A toy robot's two eyes must glow evenly white through its black visor, and this part makes that light surface; 100,000 are needed a year. Measured from the point midway between the eyes on the faces of two bosses behind the visor, the visor's openings are upright slots of 18.2 × 6.8 mm at 16.8 mm to each side, and the bosses take 2.2 mm screws at 8 mm to each side. The face is round, with a radius of about 54 mm (54.6 mm at the slots' lower ends, 52.9 mm at their upper ends) about an upright axis 46 mm behind the boss faces; a circuit board with one lamp per eye and three connector pins in its middle, 2 mm apart, is screwed on from behind, and the room there is 46 × 22 mm.

The light has to spread over the whole of each slot, without the lamp showing as a spot. I mould both eyes as one piece in opal polycarbonate, so that they are placed by one part and can't turn.

A plate of 44 × 21 × 1.2 mm lies on the bosses, and the lamp board traps it there with the same two screws, through 2.5 mm holes. From the plate two hollow cups of 18 × 6.6 mm reach forward into the visor, with about 0.15 mm of room all round. Each eye's lamps shine into their own cup. A single lamp there doesn't give the even glow: it stands about 5.3 mm behind the front's inner face, and the cup's ends are 7.9 mm above and below it, so they get only 1/(1 + (7.9/5.3)²)² = 0.10 of the direct light in the middle, and the lamp shows as a spot. So I ask the board's designer for three lamps per eye in place of the one, 6 mm apart up the slot and no larger than 2 × 1.25 mm. The outer two then end at most 7 mm from the middle, and clear the cup's round ends. The slot's ends get (0.785 + 0.096 + 0.016)/(1 + 2 × 0.192) = 0.65, about two thirds, of the middle's direct light, and the places halfway between two lamps get (2 × 0.574 + 0.066)/1.384 = 0.88 of it, so no lamp stands out as a spot. The front is 1.3 mm thick, follows the curve of the face and ends flush with the visor. The side walls are about 1.1 mm.

A window of 7.5 × 5 mm in the plate clears the connector's pins. The cups are drafted by 0.6° and open to the rear, so the mould needs no slide.

The model, in FreeCAD:

```python
"""Eye lens. Both eyes in one opal moulding: three lamps stand in each cup, 6 mm apart.

The origin lies on the face's upright axis, 46 mm behind the boss faces and 86.5 mm below the eyes' middle. z points up, and the face looks toward -y.
"""

import math
import FreeCAD as App
import Part
from FreeCAD import Vector

DRAFT = 0.6  # degrees, on the cups
SIDES = (-1, 1)  # left and right, as seen from the front
Y = Vector(0, 1, 0)
HEIGHT = 124.5
DOME_CURVE = [(55.2, 42), (54.6, 72), (53.5, 95), (60, 113), (36, HEIGHT), (0, HEIGHT)]  # control points (r, z)
GLASS_PROUD = 0.1
EYE_X, EYE_Z, EYE_W, EYE_H = 16.8, 86.5, 6.6, 18
EYE_BOSS_X, EYE_SEAT, EYE_WALL = 8, -46, 1.2
EYE_PLATE = (44, 21)
SMALL, LARGE = 2.2, 2.6  # thread-forming screws
CLEAR = {SMALL: 2.5, LARGE: 2.9}


def profile(controls, depth, steps):
    """Points that lie depth under a shell's curve, and the curve's directions at its ends."""
    bezier = Part.BezierCurve()
    bezier.setPoles([Vector(r, 0, z) for r, z in controls])
    curve = bezier.toShape()
    inward = depth * math.copysign(1, controls[-1][1] - controls[0][1])
    points = []
    for k in range(steps + 1):
        t = curve.getParameterByLength(curve.Length * (k / steps))
        p = curve.valueAt(t) + curve.tangentAt(t).cross(Y) * inward
        points.append(Vector(max(p.x, 0), 0, p.z))
    return points, [curve.tangentAt(t) for t in (curve.FirstParameter, curve.LastParameter)]


def skin(controls, depth, start):
    """The body of revolution that lies depth under a shell's curve, with its seam turned away from the eyes."""
    points, ends = profile(controls, depth, 14)
    spline = Part.BSplineCurve()
    spline.interpolate(Points=points, InitialTangent=ends[0], FinalTangent=ends[1])
    sides = Part.makePolygon([points[-1], Vector(0, 0, points[0].z), points[0]])
    face = Part.Face(Part.Wire([spline.toShape()] + sides.Edges))
    body = face.revolve(Vector(0, 0, 0), Vector(0, 0, 1), 360)
    return body.rotated(Vector(0, 0, 0), Vector(0, 0, 1), start)


def dome(depth=0.0):
    return skin(DOME_CURVE, depth, 55)


def slot(x, y, radius):
    """An upright slot across y, with its end arcs centred where the eye's are."""
    top = EYE_Z + (EYE_H - EYE_W) / 2
    low = EYE_Z - (EYE_H - EYE_W) / 2
    a, b = Vector(x + radius, y, top), Vector(x - radius, y, top)
    c, d = Vector(x - radius, y, low), Vector(x + radius, y, low)
    curves = [
        Part.Arc(a, Vector(x, y, top + radius), b),
        Part.LineSegment(b, c),
        Part.Arc(c, Vector(x, y, low - radius), d),
        Part.LineSegment(d, a),
    ]
    return Part.Wire([curve.toShape() for curve in curves])


def eye_cups(inset, depth, past=0.0):
    y, length = EYE_SEAT + past, 14
    radius = EYE_W / 2 - inset
    tip = radius - length * math.tan(math.radians(DRAFT))
    cups = [
        Part.makeLoft([slot(s * EYE_X, y, radius), slot(s * EYE_X, y - length, tip)], True, True)
        for s in SIDES
    ]
    return Part.makeCompound(cups).common(dome(depth))


def rounded_plate(width, height, radius):
    """A plate on the eye seat, centred on the eyes' middle, with rounded corners."""
    plate = Part.makeBox(width, EYE_WALL, height, Vector(-width / 2, EYE_SEAT, EYE_Z - height / 2))
    corners = [e for e in plate.Edges if abs(e.Length - EYE_WALL) < 1e-6]
    return plate.makeFillet(radius, corners)


lens = rounded_plate(*EYE_PLATE, 3)
lens = lens.cut(rounded_plate(7.5, 5, 1))
for s in SIDES:
    lens = lens.cut(Part.makeCylinder(CLEAR[SMALL] / 2, EYE_WALL, Vector(s * EYE_BOSS_X, EYE_SEAT, EYE_Z), Y))
lens = lens.fuse(eye_cups(0, -GLASS_PROUD)).removeSplitter()
lens = lens.cut(eye_cups(EYE_WALL - 0.1, EYE_WALL, EYE_WALL + 0.5))

result = lens
Part.show(result)
```
